- Leads used rinse water and nitrogen out of a drain box into a flexible elbow: about 6 L/min of water, by gravity, and up to 180 L/min of gas.
- Datum: the box's outer face. The box is polypropylene. Its outlet has a 36 x 2 thread, 18 deep, in a hole 24 deep, a bore of 28 behind that, and a recess of 42.4, 1.5 deep, round its mouth for an O-ring of 38 x 2.
- The elbow grips a pipe of 42.2 outside. Its mouth is 66 from the datum and its socket ends at 88.
- A steel plate stands 55 to 61 from the datum. The part is put in through an opening in it, at least 33 from the part's axis on every side.
- It must be tightened from outside, with a spanner.
- Warm deionised water, no pressure. 80 a year.

I turn the nipple from polypropylene bar. The box is the same plastic, so the thread grows with it when warm water comes through, and nothing corrodes.

The bore is 28 mm throughout, like the box's. Between the nipple's end and the bottom of the threaded hole a groove of 6 mm remains. It holds a little used water, which I accept in a drain. At the thread's root 2.7 mm of wall remain, enough without pressure.

A collar of 50 mm meets the box's face and squeezes the O-ring into its recess. The thread is relieved over its last 4 mm, so the collar can seat. Six flats, 46 mm across, are there for the spanner, and the collar still passes the plate's opening.

The flats end 45 mm behind the plate, and an open spanner for 46 mm, about 95 mm wide at its head, doesn't go through an opening of 66 mm. A tubular spanner, about 61 mm outside and with at least 43 mm clear inside for the 78 mm of pipe, reaches them through the opening, before the elbow goes on. That is why there are six: with only two, the collar's round of 50 mm wouldn't enter the spanner's hexagon. Between the flats the corners stay round, and each flat is still almost 20 mm wide.

Beyond the collar the outside is 42.2 mm and runs to the bottom of the elbow's socket, 88 mm from the box, which gives the elbow 22 mm to grip. A taper of 1 mm over the last 2 mm helps it on.

The model, in OpenSCAD:

```openscad
// Drain nipple. z = 0 is its threaded end, 18 mm inside the box; the box's outer face lies at z = 18, and z points to the elbow.

$fn = 96;

BOX = [90, 78, 70];
BOX_OUTLET = 28;
NIPPLE_THREAD = [36, 2, 18];
NIPPLE_FLATS = 46;
DRAIN_D = 42.2;
DROP_X = -165;
ELBOW_R = 32;
NIPPLE_L = -DROP_X - ELBOW_R - BOX[0] / 2 + NIPPLE_THREAD[2];
eps = 0.01;

thread = NIPPLE_THREAD[0];
length = NIPPLE_THREAD[2];
root = thread / 2 - 1.3;

module block(w, h, z0, z1) {
    translate([-w / 2, -h / 2, z0])
        cube([w, h, z1 - z0]);
}

module nipple() {
    difference() {
        rotate_extrude()
            polygon([
                [BOX_OUTLET / 2, 0],
                [root, 0],
                [thread / 2, 1.3],
                [thread / 2, length - 4],
                [root, length - 4],
                [root, length],
                [25, length],
                [25, length + 10],
                [DRAIN_D / 2, length + 10],
                [DRAIN_D / 2, NIPPLE_L - 2],
                [DRAIN_D / 2 - 1, NIPPLE_L],
                [BOX_OUTLET / 2, NIPPLE_L]
            ]);
        for (angle = [0 : 60 : 300])  // six flats, for a tubular spanner
            rotate(angle)
                translate([NIPPLE_FLATS / 2 + 2, 0, 0])
                    block(4, 30, length - eps, length + 10 + eps);
    }
}

nipple();
```
